Dummy spare wheel that lies flat on a toy buggy's load bed. It only has to look like a wheel and stay on.

- Datum: centre of the top of the post that carries it; z up.
- Post: 24 mm across at the top, widening by 1° a side downward, with a pilot hole for a 2.6 mm screw in its middle.
- Room: the cage leaves a circle of 58 mm round the post, and a bar crosses under that circle's rear edge, 19 mm below the datum.
- When the car rolls over it rests partly on this wheel: about 7 N standing, more in a tumble, also from the side.
- Outdoors, wet. Seen from above and from the sides.
- 50,000 a year.

A solid disc would sink and waste plastic, so this is an ABS shell, open underneath, with walls of about 2.4 mm in the tyre. It is 56 mm across and 27 mm high, inside the 58 mm circle. Its underside ends 18 mm below the post's top, clear of the bar.

A floor in the wheel lies on the post and carries the weight in a roll-over. One screw alone would work loose under blows from the side, so a sleeve reaches 10 mm down over the post, with 0.1 mm of play and the post's own taper. The screw then only holds the wheel down. Its head sits in a well in the hub.

Thirty shallow grooves round the edge and six pairs of spokes make it read as a wheel. All of them lie along the pull, so a two-plate mould is enough.

The model, in build123d:

```python
"""Spare wheel. A dummy, open underneath. The origin is the centre of its underside, 18 mm below the post's top; z is up."""

import math
from build123d import *

DRAFT = 1.0
CORE_DRAFT = 0.6
CLEAR = 2.9
WELL = 5.4
SPARE_D = 56
SPARE_H = 27
SPARE_GROOVES = 30
SPARE_SPOKES = 6


def spot(axis, u, v, w):
    """The point that lies w along the axis, and at u, v across it."""
    return Vector(*{"x": (w, u, v), "y": (u, w, v), "z": (u, v, w)}[axis])


def polar(centre, r, degrees):
    return (centre[0] + r * math.cos(math.radians(degrees)), centre[1] + r * math.sin(math.radians(degrees)))


def rect(u0, u1, v0, v1, r=0):
    return [(u0, v0, r), (u1, v0, r), (u1, v1, r), (u0, v1, r)]


def moved_in(corners, inset):
    """The corners (u, v, radius) of an outline that is moved inward by inset."""
    points = [Vector(c[0], c[1]) for c in corners]
    turn = math.copysign(1, sum(a.cross(b).Z for a, b in zip(points, points[1:] + points[:1])))
    moved = []
    for k, (p, c) in enumerate(zip(points, corners)):
        a, b = (p - points[k - 1]).normalized(), (points[(k + 1) % len(points)] - p).normalized()
        p += Vector(-a.Y - b.Y, a.X + b.X) * (inset * turn / (1 + a.dot(b)))
        moved.append((p.X, p.Y, max(c[2] - math.copysign(1, a.cross(b).Z * turn) * inset, 0.3) if len(c) > 2 and c[2] else 0))
    return moved


def contour(corners, w=0, axis="z", inset=0):
    """A closed outline through corners (u, v) or (u, v, radius), moved inward by inset."""
    points, bends = [Vector(c[0], c[1]) for c in corners], []
    for k, (u, v, r) in enumerate(moved_in(corners, inset)):
        a, b = (points[k] - points[k - 1]).normalized(), (points[(k + 1) % len(points)] - points[k]).normalized()
        p, run = Vector(u, v), r * abs(a.cross(b).Z) / (1 + a.dot(b))
        bends.append([p - a * run, p + (b - a).normalized() * (math.hypot(r, run) - r), p + b * run] if r else [p])
    bends = [[spot(axis, p.X, p.Y, w) for p in bend] for bend in bends]
    edges = []
    for bend, after in zip(bends, bends[1:] + bends[:1]):
        edges += [Edge.make_three_point_arc(*bend)] if len(bend) > 1 else []
        edges += [Edge.make_line(bend[-1], after[0])] if (after[0] - bend[-1]).length > 1e-5 else []
    return Wire(edges)


def taper(a, b, draft):
    """How far a wall from a to b leans in. Walls up to 3 mm stand straight."""
    return abs(b - a) * math.tan(math.radians((DRAFT if abs(b - a) > 3.01 else 0) if draft is None else draft))


def slab(corners, a, b, axis="z", draft=None, inset=0):
    """A prism from a to b that narrows toward b."""
    lean = taper(a, b, draft)
    if not lean:
        return Solid.extrude(Face(contour(corners, a, axis, inset)), spot(axis, 0, 0, b - a))
    return Solid.make_loft([contour(corners, a, axis, inset), contour(corners, b, axis, inset + lean)], ruled=True)


def peg(d, at, a, b, axis="z", draft=None):
    """A round prism from a to b that narrows toward b."""
    lean, plane = taper(a, b, draft), Plane(spot(axis, *at[:2], a), z_dir=spot(axis, 0, 0, b - a))
    return Solid.make_cone(d / 2, d / 2 - lean, abs(b - a), plane) if lean else Solid.make_cylinder(d / 2, abs(b - a), plane)


def turned(corners, axis="z"):
    """A solid of revolution from corners (radius, place along the axis)."""
    if axis == "z":
        return Solid.revolve(Face(contour(corners, 0, "y")), 360, Axis.Z)
    return Solid.revolve(Face(contour([(c[1], c[0], *c[2:]) for c in corners], 0, "y")), 360, Axis.X)


def bosses(d, places, *sizes, **options):
    add([peg(d, at, *sizes, **options) for at in places])


def holes(d, places, a, b, axis="z", draft=0):
    add([peg(d, at, a, b, axis, draft) for at in places], mode=Mode.SUBTRACT)


def cut(shapes):
    add(shapes, mode=Mode.SUBTRACT)


SIDES, CENTRE = (1, -1), [(0, 0)]


def strip(path, width):
    """The outline of a bar along a path."""
    points = [Vector(*p) for p in path]
    ways = [(b - a).normalized() for a, b in zip(points, points[1:])]
    across = [Vector(-a.Y - b.Y, a.X + b.X) * (width / 2 / (1 + a.dot(b))) for a, b in zip(ways[:1] + ways, ways + ways[-1:])]
    return [(p.X, p.Y) for p in [*(p + n for p, n in zip(points, across)), *[p - n for p, n in zip(points, across)][::-1]]]


SPARE_HUB, SPARE_POST, SPARE_SLEEVE = SPARE_H - 9, 24, 10  # the wheel's floor lies on a wide post, and its sleeve reaches down over it

r, top = SPARE_D / 2, SPARE_H
with BuildPart() as spare:
    sleeve, foot, lean = SPARE_POST / 2 + 0.1, SPARE_HUB - SPARE_SLEEVE, taper(0, SPARE_SLEEVE, DRAFT)
    dish = [(13.4, top - 2.4), (12.2, top - 2.4), (12, SPARE_HUB + 1.6), (0, SPARE_HUB + 1.6), (0, SPARE_HUB), (sleeve, SPARE_HUB), (sleeve + lean, foot), (sleeve + 1.6, foot), (14.2, top - 5.2)]
    add(turned([(r, 0), (r - 0.5, top, 5.5), (16.5, top, 3), *dish, (17.4, top - 2.4, 1), (r - 2.9, top - 2.4, 3.1), (r - 2.4, 0)]))
    groove = slab(rect(19.5, r + 1, -0.85, 0.85), top + 1, -1, draft=CORE_DRAFT) - turned([(0, -1), (r - 0.9, -1), (r - 1.4, top - 0.9, 4.6), (0, top - 0.9)])
    cut([groove.moved(Rot(0, 0, 360 * k / SPARE_GROOVES)) for k in range(SPARE_GROOVES)])
    spokes = [slab(strip([(3, s * 0.7), (12.8, s * 1.7)], 1.2), SPARE_HUB + 1.6, top - 2.8, draft=CORE_DRAFT) for s in SIDES]
    add([spoke.moved(Rot(0, 0, 360 * k / SPARE_SPOKES)) for k in range(SPARE_SPOKES) for spoke in spokes])
    bosses(9.4, CENTRE, SPARE_HUB + 1.6, top - 2.4)
    bosses(1.3, [polar((0, 0), 3.7, 360 * (k + 0.5) / SPARE_SPOKES) for k in range(SPARE_SPOKES)], top - 2.4, top - 1.7)
    holes(WELL, CENTRE, SPARE_HUB + 2, top, draft=-CORE_DRAFT)
    holes(CLEAR, CENTRE, SPARE_HUB, SPARE_HUB + 2)

result = spare.part
```
